We need the ring that closes the front of a robot joint's housing, holds its output bearing down and carries the output seal. Take the housing's front face as zero, forward positive.

The housing is 100 mm across. It has eight M3 threads on a 93 circle at 15° + 45° steps, eight M4 threads on a 92 circle at 30° + 45° steps, and eight notches 13.5 wide, down to a diameter of 91, at 0° + 45° steps, which must stay open. The bearing's outer ring, 86 across, stands up to +2.8, with a 0.23 shim (81 to 85.9) on top. The seal is 82 across and 3 high, on a 76 shaft.

The robot's link lies on your front face, at +6, and its M4 screws pass through into the housing. They carry 150 N m at peak and a 40 kg payload. Indoor use; 1,000 a year.

The ring has to pass the link's clamping force to the housing and press on the bearing, so it is a solid 6 mm ring of 6061-T6, turned for its two bores and then milled.

The lower bore is 86 and goes over the bearing. At 3.0 mm it steps in to 82. That shoulder leaves 0.2 for the 0.23 shim, so the screws nip the bearing by 0.03. The 82 bore above it is exactly the seal's 3 mm deep.

Eight M3 cap screws hold the ring. Their heads sink 3.1 mm into pockets 6 wide, under the face on which the link lies, and 2.9 mm of metal stays beneath them. The pockets are open to the outside, because a closed one would leave only 0.5 mm of wall there.

The M4 screws get 4.3 holes. These leave 0.85 mm to the bearing bore. The eight notches go right through and match the housing's.

The model, in CadQuery:

```python
"""Front ring. The housing's front face, the brief's zero, is at z = 59 here; forward is +z."""

import math
import cadquery as cq

EDGE = 0.2  # a broken edge
LEAD = 0.4  # a lead-in
CLEAR = {2: 2.2, 2.5: 2.7, 3: 3.4, 4: 4.3}  # clearance holes by thread
FLANGE_D = 100
NECK_D = 91  # also the floor of the notches
Z_FRONT = 65  # front flange face
Z_SEAM = Z_FRONT - 6
NOTCHES = 8
NOTCH_W = 13.5
NOTCH_R = 1
MOUNT_CIRCLE = 92
MOUNT_ANGLE = 30
RIM_CIRCLE = 93
RIM_ANGLE = 15
HEAD_BORE, HEAD_DEPTH = 6, 3.1  # the seat of an M3 cap screw
SEAL_D = 82
CROSS_BEARING = (70, 86, 8)  # RA7008: bore, outside, width
Z_CROSS = 53.8
CROSS_SHIM_T = 0.2
Z_CLAMP = Z_CROSS + CROSS_BEARING[2] + CROSS_SHIM_T


def notch():
    """One notch of a flange, on +x."""
    x_corner = math.sqrt((NECK_D / 2) ** 2 - (NOTCH_W / 2) ** 2)
    x_out = FLANGE_D / 2 + 5
    return (
        cq.Workplane("XY", origin=(0, 0, Z_SEAM))
        .moveTo(x_corner, NOTCH_W / 2)
        .threePointArc((NECK_D / 2, 0), (x_corner, -NOTCH_W / 2))
        .lineTo(x_out, -NOTCH_W / 2)
        .lineTo(x_out, NOTCH_W / 2)
        .close()
        .extrude(Z_FRONT - Z_SEAM)
        .edges("|Z")
        .edges("<X")
        .fillet(NOTCH_R)
    )


def front_ring_section():
    seat, flange, seal = CROSS_BEARING[1] / 2, FLANGE_D / 2, SEAL_D / 2
    return (
        cq.Workplane("XZ")
        .polyline([
            (seat, Z_SEAM + LEAD),
            (seat + LEAD, Z_SEAM),
            (flange - EDGE, Z_SEAM),
            (flange, Z_SEAM + EDGE),
            (flange, Z_FRONT - EDGE),
            (flange - EDGE, Z_FRONT),
            (seal + EDGE, Z_FRONT),
            (seal, Z_FRONT - EDGE),
            (seal, Z_CLAMP),
            (seat, Z_CLAMP),
        ])
        .close()
    )


ring = front_ring_section().revolve(360, (0, 0, 0), (0, 1, 0))
for k in range(NOTCHES):
    ring = ring.cut(notch().rotate((0, 0, 0), (0, 0, 1), k * 360 / NOTCHES))

# Seats for screw heads, open to the outside
ring = (
    ring.faces(">Z")
    .workplane(origin=(0, 0, Z_FRONT))
    .polarArray(RIM_CIRCLE / 2 + HEAD_BORE, RIM_ANGLE, 360, NOTCHES)
    .slot2D(3 * HEAD_BORE, HEAD_BORE)
    .cutBlind(-HEAD_DEPTH)
)

ring = (
    ring.faces(">Z")
    .workplane(origin=(0, 0, Z_FRONT))
    .polarArray(RIM_CIRCLE / 2, RIM_ANGLE, 360, NOTCHES)
    .hole(CLEAR[3])
    .faces(">Z")
    .workplane(origin=(0, 0, Z_FRONT))
    .polarArray(MOUNT_CIRCLE / 2, MOUNT_ANGLE, 360, NOTCHES)
    .hole(CLEAR[4])
)

result = ring
```
